Forty of these a year join the legs of a survey boat's instrument deck to its 3.42 mm plate. Each sits under the plate's starboard front corner or, turned half round, its port aft corner. From the plate's side edge and end edge, six M5 × 12 screws come down at 10 and 40 mm from the side, and 15, 45 and 150 mm from the end. The leg stands below at 20 mm from the side and 82.5 mm from the end; it has an M8 thread and a flat head up to 44 mm across. The plate must lie flat on the joint. The corner carries up to 130 N downward, in rain and spray.

Six screws and a leg have to meet in one flat piece, so a length of 50.8 × 12.7 mm flat bar does the job with only sawing, drilling and tapping. It is 6061-T6, anodised, and 165 mm long, which leaves 15 mm beyond the outermost screws at each end.

The M5 holes are tapped right through. After the plate, each screw has 8.6 mm of thread in the bar, so no loose nuts are needed under the deck.

The leg's M8 screw enters from above. Its countersink is 4.5 mm deep, down to the 9 mm hole, and brings the head flush, so that the plate closes over it and lies flat. That leaves about 8.2 mm of full metal under the cone.

The screw pattern is uneven along the bar, so this hand is drilled separately from the other two corners.

The model, in OpenSCAD:

```openscad
/* Mirrored side bar. Its origin is the middle of its top face; x points to the plate's side edge, and y to its end edge.
SOCKET_X and BAR_SCREW_X count from the plate's lengthwise centreline, and BAR_SCREW_Y from its end edge. */

$fn = 96;

SOCKET_X = 390;
DECK_W = 820;
BAR_W = 50.8;
BAR_L = 165;
BAR_T = 12.7;
BAR_SCREW_X = [370, 400];
BAR_SCREW_Y = [15, 45, 150];
CLEAR = 9;  // for M8
eps = 0.01;

BAR_X = DECK_W / 2 - BAR_W / 2;
way = -1;

module hole(d, depth) {
    translate([0, 0, -depth - eps])
        cylinder(h = depth + 2 * eps, d = d);
}

// The hole for an ISO 10642 screw.
module countersunk(d, clear, depth) {
    translate([0, 0, -0.62 * d])
        cylinder(h = 0.62 * d + eps, r1 = d / 2, r2 = 1.12 * d + eps);
    hole(clear, depth);
}

difference() {
    translate([-BAR_W / 2, -BAR_L / 2, -BAR_T])
        cube([BAR_W, BAR_L, BAR_T]);
    for (x = BAR_SCREW_X, y = BAR_SCREW_Y)
        translate([x - BAR_X, way * (y - BAR_L / 2), 0])
            hole(5, BAR_T);
    translate([SOCKET_X - BAR_X, 0, 0])
        countersunk(8, CLEAR, BAR_T);
}
```
